Beside the case of a wall-mounted heater sits its terminal box. One part joins the two and takes the right-hand pair of wall screws.

Datum: x from the case's left end, y = 0 at the case's rear face (room side positive), z from mid-height.

- Wall: y = -4
- Case: 280 mm high, back sheet ends at x = 696; 3.3 mm holes at x = 689, z = 0, ±40, ±110; other rivet heads behind it reach x = 671.2
- Box: floor on y = 0, x = 712 to 806, z = -67 to 51; 3.3 mm holes at (784, 12) and (744, -28); 5.5 mm holes for M5 at (730, 23) and (792, -51); nuts go on from inside
- Wall screws: M6 at x = 818, z = ±121; the installer can add spacer washers
- Lifting by the box: 3.4 kg of case hangs 0.36 m out
- Room: up to x = 950, 350 mm high
- Salt air, 1,000 a year

Lifting sets the thickness. The case bends the plate with 3.4 x 9.81 x 0.36 = 12 N·m. Across 280 mm, 1.5 mm sheet has 280 x 1.5²/6 = 105 mm³ and sees 114 MPa; 1 mm sheet would see 257 MPa, over the yield of annealed 316. That assumes the full height shares the load. If only the box's 118 mm did, the stress would be about 270 MPa, so a lift test must confirm it.

The plate is 316 stainless for the salt air, cut by laser and folded along both upright edges. The folds make feet that reach the wall 4 mm behind the case. Feet this low cannot be bent square on a brake, so they slant at 30°.

It runs from x = 675, clear of the rivet heads, to x = 837, beyond the wall screws. Their 7 mm holes are in flat sheet, 2.5 mm off the wall, which a spacer washer fills. Two 5 mm holes take pressed-in studs, so the box's nuts need no access from behind.

The model, in build123d:

```python
"""End plate."""

from math import cos, radians, sin, tan
from build123d import *

HEIGHT = 280
HALF = HEIGHT / 2
STAND_OFF, FIX_HOLE = 4, 7  # for M6 wall screws
RIVET_HOLE = 3.3
LAP_X = 689
LAP_RIVETS = [(LAP_X, z) for z in (-110, -40, 0, 40, 110)]
M5 = 5
PLATE_FROM, PLATE_TO = 675, 837
PLATE_T = 1.5  # it carries the case when the heater is lifted by its box
PLATE_FOOT_ANGLE = 30  # feet just 4 mm high lie across the brake's die only on a slant
PLATE_HOLES = [(818, z) for z in (-121, 121)]  # for M6 wall screws, each with a spacer washer behind the plate
BOX_X = 759
BOX_Z = -8
BOX_RIVETS, BOX_STUDS = [(25, 20), (-15, -20)], [(-29, 31), (33, -43)]


def on_box(spots):
    return [(BOX_X + x, BOX_Z + z) for x, z in spots]


def folded(plane, points, t):
    """The section of a folded sheet, from the corners of its middle line."""
    with BuildSketch(plane) as section:
        with BuildLine():
            FilletPolyline(*points, radius=1.5 * t)
        trace(line_width=t)
    return section.sketch


def rounds(plane, spots, d):
    """A pattern of round holes."""
    with BuildSketch(plane) as pattern:
        with Locations(*spots):
            Circle(d / 2)
    return pattern.sketch


def plate_section():
    """Corners of the end plate's middle line; the tips of both feet meet the wall."""
    slant, half = radians(PLATE_FOOT_ANGLE), PLATE_T / 2
    left, right, y = PLATE_FROM + half * sin(slant), PLATE_TO - half * sin(slant), half * cos(slant) - STAND_OFF
    run = (-half - y) / tan(slant)
    return [(left, y), (left + run, -half), (right - run, -half), (right, y)]


with BuildPart() as plate:
    extrude(folded(Plane.XY, plate_section(), PLATE_T), amount=HALF, both=True)
    for spots, d in ((LAP_RIVETS + on_box(BOX_RIVETS), RIVET_HOLE), (PLATE_HOLES, FIX_HOLE), (on_box(BOX_STUDS), M5)):
        extrude(rounds(Plane.XZ, spots, d), amount=PLATE_T, mode=Mode.SUBTRACT)

result = plate.part
```
